We need an open-topped trough under the bow of a subsea vehicle. It holds buoyancy foam, poured in place, to help carry the weight of two arms.

Heights are from the skid soles:
- Two cross beams pass over it, with their undersides at 175 mm.
- A 6 mm plate, welded under each beam, closes each end. Their inner faces are 660 mm apart, and their outline will follow your section.
- Stay above the soles, and within 1,600 mm of width.

Hold at least 60 litres. The foam weighs 0.38 g/cm³, so in seawater it lifts by about 0.65 kg a litre. The underside may scrape on sand. It lives in seawater to 1,000 m, open to the pressure. Twelve a year.

The load is small: 69 litres of foam lift only 45 kg. What matters is a trough that welds easily, sheds knocks and needs no tooling for twelve a year. I laser-cut one 6 mm sheet of 5052-H32 and fold it twice. That alloy bends well and resists seawater.

The floor lies 35 mm above the soles, so the skids touch first. The flanks rise at 70° and spread the section from 760 mm at the floor to 860 mm at the top. They meet the ground obliquely if the bow drags sideways.

The inside bend radius is 10 mm, 1.7 times the sheet, which avoids cracking. The flanks' inner edges stop at 174 mm, 1 mm short of the beams, so the end plates set the height and the long edges never foul. The length is 660 mm, to meet both ends.

CAD program (build123d, mm):

```python
"""Keel tray. Its section is drawn in x and y, with y up from the skid soles; its length runs along z, from one end plate to the other."""

import math
from build123d import *

def polar(r, angle, about=(0, 0)):
    return about[0] + r * math.cos(math.radians(angle)), about[1] + r * math.sin(math.radians(angle))


DECK_Z = 280
DECK_T = 15
BEAM_H = 90
TRAY_T, TRAY_R, TRAY_Y = 6, 10, (30, 690)
TRAY_Z = DECK_Z - DECK_T - BEAM_H
TRAY_PATH = [(-430, TRAY_Z - 3), (-380, 35), (380, 35), (430, TRAY_Z - 3)]


def outline(points):
    """A closed outline through (x, y) or (x, y, corner radius)."""
    if sum(a[0] * b[1] - b[0] * a[1] for a, b in zip(points, [*points[1:], points[0]])) < 0:
        points = points[::-1]
    with BuildSketch() as s:
        Polygon(*[p[:2] for p in points], align=None)
        for p in points:
            if len(p) > 2 and p[2]:
                fillet(s.vertices().sort_by_distance((p[0], p[1], 0))[0], p[2])
    return s.sketch


def beside(path, by, closed=False):
    """The path moved to its left, with each corner's turn in degrees."""
    heading = lambda a, b: math.degrees(math.atan2(b[1] - a[1], b[0] - a[0]))
    ways = [heading(a, b) for a, b in zip(path, [*path[1:], path[0]])]
    pairs = zip([ways[-1], *ways], ways) if closed else zip([ways[0], *ways[:-1]], [*ways[:-1], ways[-2]])
    turns = [(a, (b - a + 180) % 360 - 180) for a, b in pairs]
    return [(*polar(by / math.cos(math.radians(t / 2)), a + t / 2 + 90, p), t) for p, (a, t) in zip(path, turns)]


def folded(path, t, r):
    """The section of a sheet that lies left of the path (right, if t is negative), bent to the inside radius r."""
    near, far = ([(x, y, turn and r + abs(t) * (turn * t * side > 0)) for x, y, turn in beside(path, by)] for by, side in ((0, 1), (t, -1)))
    return outline(near + far[::-1])


with BuildPart() as p:
    extrude(folded(TRAY_PATH, TRAY_T, TRAY_R), TRAY_Y[1] - TRAY_Y[0])

result = p.part
```
